Design the upper half of a propeller hub for a toy quadcopter. It holds two blades that must swing freely, and drives them from the motor shaft.

Set z = 0 at 1.2 mm above the shaft's tip, on its axis. The shaft is 1.0 mm in diameter. The blades pivot at x ±4.9; their eyes are 6 mm across and 1.8 mm thick, with 2.4 mm holes. A lower plate has its top at z −3.0 and its underside at z −4.85. It has a 0.98 mm hole on the axis, through which the shaft is pressed, and 1.9 mm holes at x ±4.9, opening below into wells 3.0 mm wide and 0.7 mm deep, and is to be held on permanently by this part.

At 16,300 rpm each blade pulls outward with about 12 N. The hub is pushed on by hand and pulled off whole when a blade breaks. Yearly need: 800,000.

One moulding can be plate, pivots and rivets at once, which saves loose pins at 800,000 a year. I use PP because it stakes with heat and does not crack when pressed on a shaft.

The top is 16 × 6.2 × 1 mm. Two 2.2 mm pins, 2 mm long, leave the 1.8 mm eyes 0.1 mm free above and below. Each pin steps down to a 1.8 mm stud, which passes through the lower plate and is staked to a 2.9 mm head in the well. Half a blade's pull, 6 N, shears the stud at only 2.4 MPa.

Between the two eyes there are 3.8 mm, so the central boss is 3.5 mm wide. Its 0.98 mm bore is blind: the shaft bottoms at z −1.2, which sets the propeller's height. The recess in the top is only 0.6 mm deep, leaving 0.6 mm over the shaft.

The model, in CadQuery:

```python
"""Hub cap. As staked, or with the plain studs that leave the mould."""

import math
import cadquery as cq

DRAFT = 0.8
PLAY = 0.1
SIDES = (1, -1)
MOTOR_SHAFT_L = 5
MOTOR_FACE = -6.2
HUB_W, PIN_AT, PIN_D, CAP_T, HUB_T = 6.2, 4.9, 2.2, 1, 1.85
STUD_D = 1.8
STAKE_D = 2.9
STAKE_H = 0.6
EYE_T = 1.8
HUB_BOSS_D, HUB_RECESS_D, HUB_RECESS_DEPTH = 3.5, 2.6, 0.6  # the recess is kept shallow, to leave the shaft its grip
HUB_BORE = 0.98  # pushed by hand onto the motor's 1 mm shaft until it bottoms
HUB_TOP = -(CAP_T + EYE_T + 2 * PLAY)


def tan(degrees):
    return math.tan(math.radians(degrees))


def peg(at, d, z0, z1, draft=DRAFT):
    """A round post of diameter d at z0, which narrows toward z1."""
    if not draft:
        return cq.Workplane("XY", origin=(*at, z0)).circle(d / 2).extrude(z1 - z0)
    height = abs(z1 - z0)
    far = d - 2 * height * tan(draft)
    return cq.Workplane(
        obj=cq.Solid.makeCone(d / 2, far / 2, height, cq.Vector(*at, z0), cq.Vector(0, 0, z1 - z0))
    )


def both(point):
    return [(side * point[0], *point[1:]) for side in SIDES]


staked = True

head = HUB_TOP - HUB_T + STAKE_H + PLAY
cap = (
    cq.Workplane("XY")
    .slot2D(2 * PIN_AT + HUB_W, HUB_W)
    .extrude(-CAP_T)
    .union(peg((0, 0), HUB_BOSS_D, -CAP_T, HUB_TOP))
)
for at in both((PIN_AT, 0)):  # the blades swing on these pins
    cap = cap.union(peg(at, PIN_D, -CAP_T, HUB_TOP, 0))
    cap = cap.union(peg(at, STUD_D, HUB_TOP, head, 0))
    if staked:
        cap = cap.union(peg(at, STAKE_D, head, head - STAKE_H, 0))
    else:
        cap = cap.union(peg(at, STUD_D, head, head - 1.15 * STAKE_H * (STAKE_D / STUD_D) ** 2, 4))
cap = cap.cut(peg((0, 0), HUB_RECESS_D, 0, -HUB_RECESS_DEPTH, 8))
cap = cap.cut(peg((0, 0), HUB_BORE, MOTOR_FACE + MOTOR_SHAFT_L, HUB_TOP, 0))

result = cap
```
